Two equal pulleys, 216 mm apart, carry a toothed belt across a robot's wrist at a ratio of one to one. The belt is an HTD 648-8M, 20 mm wide, with a tension roller on its back, in a lane of 22 mm; each pulley sits on a hardened 20 mm shaft that ends flush with the lane's outer edge. A key seat for a flat key, 6 × 4 × 18 mm, lies in the middle of the lane. The same pulley must serve both shafts, turned round on one of them. On the inner side another pulley stands 4 mm from the lane on one shaft and 2 mm on the other. Peak torque is 37 N m in both directions, at about 2,200 rpm, and the shafts' bearings mustn't take any pressing force. With two in each of 1,000 robots, that makes 2,000 a year.

A 648 mm belt has 81 teeth. Less the two straight spans of 216 mm, 216 mm remain for the two half turns, which is 27 teeth round a full pulley. A roller on the belt's back takes up the slack, so the pulley has 24 teeth and is 59.7 mm across.

It has one 2 mm flange. With one of the pair turned round, the two flanges hold the belt from both sides, and the one beside the neighbour still clears it by 2 mm.

The bore is 0.02 mm smaller than the shaft. Warmed by about 150 K, the pulley drops on without force. Cold, it grips with well over 100 N m by friction, so reversing torque doesn't work the key loose. The broached keyway is a safeguard. C45 bar is turned, the grooves are milled and the bore is ground. In one piece that can't be done: the grooves would end square against the flange, which stands 3.5 mm above the teeth and would leave the cutter no way out. So the flange is a ring of its own, also of C45 and 2 mm thick, pressed and staked onto a 50 mm shoulder once the grooves are milled right through; their floors lie on 52.6 mm, so the cutter passes over the shoulder. The ring's bore is 0.02 mm smaller than the shoulder, and its chamfer takes the staked metal, so that nothing stands out towards the neighbour. The model shows the finished pulley, with the ring joined to it.

The model, in CadQuery:

```python
"""Shaft pulley."""

from math import cos, pi, radians, sin, sqrt
import cadquery as cq

PRESS = 0.02
LEAD_IN = 0.5
KEY_W, KEY_WAY = 6, 1.7  # DIN 6885-3: width of the key; depth of the keyway in the bore
HK2020_BORE = 20
BELT_PITCH = 8
BELT_W = 20
BELT_LINE = 0.686
GROOVE_R, GROOVE_DEEP, GROOVE_FLANK, GROOVE_TIP = 2.7, 3.55, 9, 0.9  # ISO 13050 H8M: root radius, depth, flank angle, tip radius
SMALL_TEETH = 24
LANE = BELT_W + 2
PULLEY_FLANGE = 2
FLANGE_SEAT = 50  # the shoulder under the flange's ring; it lies below the floors of the grooves, so that they can be milled right through
PULLEY_W = LANE + PULLEY_FLANGE


def turn(points):
    """Revolves an outline of (diameter, height) about z."""
    outline = cq.Workplane("XZ").polyline([(d / 2, z) for d, z in points]).close()
    return outline.revolve(360, (0, 0, 0), (0, 1, 0))


def pulley_d(teeth):
    return round(teeth * BELT_PITCH / pi - 2 * BELT_LINE, 2)


def pulley_blank(teeth, bore):
    """The shoulder for the flange starts at z = 0."""
    d = pulley_d(teeth)
    return turn([
        (FLANGE_SEAT, 0),
        (FLANGE_SEAT, PULLEY_FLANGE),
        (d, PULLEY_FLANGE),
        (d, PULLEY_W - LEAD_IN),
        (d - 2 * LEAD_IN, PULLEY_W),
        (bore + 2 * LEAD_IN, PULLEY_W),
        (bore, PULLEY_W - LEAD_IN),
        (bore, LEAD_IN),
        (bore + 2 * LEAD_IN, 0),
    ])


def groove_side(teeth):
    """One side of a groove that lies on x: its floor, both ends of its flank, and the middle and end of its rounded tip, which meets the rim."""
    r = pulley_d(teeth) / 2
    along = cq.Vector(cos(radians(GROOVE_FLANK)), sin(radians(GROOVE_FLANK)))
    aside = cq.Vector(-along.y, along.x)
    foot = cq.Vector(r - GROOVE_DEEP + GROOVE_R, 0) + aside * GROOVE_R
    start = foot + aside * GROOVE_TIP
    flank = along * (sqrt((r - GROOVE_TIP) ** 2 - start.dot(aside) ** 2) - start.dot(along))
    top, rim = foot + flank, (start + flank).normalized() * (r + 0.01)
    chord = rim - top
    bulge = GROOVE_TIP - sqrt(GROOVE_TIP**2 - (chord.Length / 2) ** 2)
    middle = (top + rim) * 0.5 + cq.Vector(chord.y, -chord.x).normalized() * bulge
    return [(r - GROOVE_DEEP, 0), *((p.x, p.y) for p in (foot, top, middle, rim))]


def pulley(teeth):
    floor, *one = groove_side(teeth)
    foot, top, middle, rim = one
    other_foot, other_top, other_middle, other_rim = [(x, -y) for x, y in one]
    groove = (
        cq.Workplane("XY", origin=(0, 0, PULLEY_FLANGE))
        .moveTo(*other_foot)
        .threePointArc(floor, foot)
        .lineTo(*top)
        .threePointArc(middle, rim)
        .lineTo(floor[0] + 2 * GROOVE_DEEP, 0)
        .lineTo(*other_rim)
        .threePointArc(other_middle, other_top)
        .close()
        .extrude(LANE)
        .val()
    )
    grooves = cq.Workplane("XY").polarArray(0, 0, 360, teeth).eachpoint(lambda loc: groove.moved(loc))
    keyway = cq.Workplane("XY").box(HK2020_BORE / 2 + KEY_WAY, KEY_W, PULLEY_W, centered=(False, True, False))
    return pulley_blank(teeth, HK2020_BORE - PRESS).cut(keyway).cut(grooves)


def flange_ring(teeth):
    """The flared flange, pressed onto its shoulder after the grooves are milled, and staked into the chamfer at z = 0; the chamfer at its other end is hidden, and left off."""
    d, bore = pulley_d(teeth), FLANGE_SEAT - PRESS
    return turn([
        (d + 7, 0),
        (d + 7, PULLEY_FLANGE - 0.5),
        (d, PULLEY_FLANGE),
        (bore, PULLEY_FLANGE),
        (bore, LEAD_IN),
        (bore + 2 * LEAD_IN, 0),
    ])


# two pieces, drawn as one once they are staked
result = pulley(SMALL_TEETH).union(flange_ring(SMALL_TEETH))
```
